Operators will open this cover in the field, often with dirty hands, to change the battery of a drain crawler. It closes the belly and must keep water out every time.

Take the centre of the floor's outer face as datum. The floor is 44 mm wide there and has an opening 27.6 mm wide and 90 mm long, with 3.2 mm corner radii. Blind M3 threads with 5.8 mm of usable depth wait at x ±19, y 0 and ±30.56. The 145 g battery stands 2.4 mm above the datum face. It rests on the cover through a 2 mm foam pad that should end up about 1.4 mm thick. Nothing may hang more than 6 mm below the floor, screw heads included. We need 200 a year.

A seal that is opened often should not depend on how hard someone tightens the screws. The cover closes metal on metal, and an endless O-ring of 1.5 mm cord lies in a groove 1.15 mm deep and 2 mm wide, so its squeeze is always 23%.

A pilot 1 mm high stands inside the opening with 0.2 mm of play all round. It centres the cover, so that the groove lies 0.6 mm outside the opening's edge, and it squeezes the battery's pad to 1.4 mm. Its edge is chamfered to find the opening.

The plate is 44 x 104 mm and 3 mm thick, which leaves 1.85 mm under the groove. The six 3.4 mm screw holes lie outside the seal, 0.9 mm from the groove. M3 x 8 button screws reach 5 mm into the floor, and their heads end under 5 mm below it.

I mill it from 6061-T6: the outside first, then sealing face, groove and pilot in one set-up, so that they agree.

CAD program (CadQuery, mm):

```python
"""Hatch. The face that lies on the floor is z = 0; the pilot stands on it."""

import cadquery as cq

CLEAR = {2: 2.2, 3: 3.4, 4: 4.5, 5: 5.5}
LEAD_IN = 0.3
CORD_SEAT = 1.15
CORD_GROOVE = 2
BODY_L = 285
BODY_W = 50
SIDE_T = 3
FRAME_W = BODY_W - 2 * SIDE_T
END_T = 10
POCKET_R = 3.2
SIDE_SCREWS = 10
SIDE_PITCH = (BODY_L - END_T) / (SIDE_SCREWS - 1)
HATCH_L, HATCH_T, HATCH_R, HATCH_PILOT, HATCH_PLAY = 104, 3, 4, 1, 0.2
MOUTH_W, MOUTH_L, MOUTH_LAND = 27.6, 90, 0.6  # the cells have room to swell by 10%, and the side screws' holes stay blind; the land lies between the opening and the O-ring's groove
HATCH_SCREWS = [(x, k * SIDE_PITCH) for x in (-19, 19) for k in (-1, 0, 1)]


def panel(width, length, radius, height):
    """A plate with rounded corners, centred in x and y, from z = 0 to the height."""
    outline = cq.Sketch().rect(width, length).vertices().fillet(radius)
    return cq.Workplane("XY").placeSketch(outline).extrude(height)


def mouth(grown, height):
    """The battery's opening in the floor."""
    return panel(MOUTH_W + 2 * grown, MOUTH_L + 2 * grown, POCKET_R + grown, height)


pilot = mouth(-HATCH_PLAY, HATCH_PILOT).faces(">Z").edges().chamfer(LEAD_IN)
groove = mouth(MOUTH_LAND + CORD_GROOVE, -CORD_SEAT).cut(mouth(MOUTH_LAND, -CORD_SEAT))
screws = cq.Workplane("XY").pushPoints(HATCH_SCREWS).circle(CLEAR[3] / 2).extrude(-HATCH_T)

result = (
    panel(FRAME_W, HATCH_L, HATCH_R, -HATCH_T)
    .union(pilot)
    .cut(groove)
    .cut(screws)
)
```
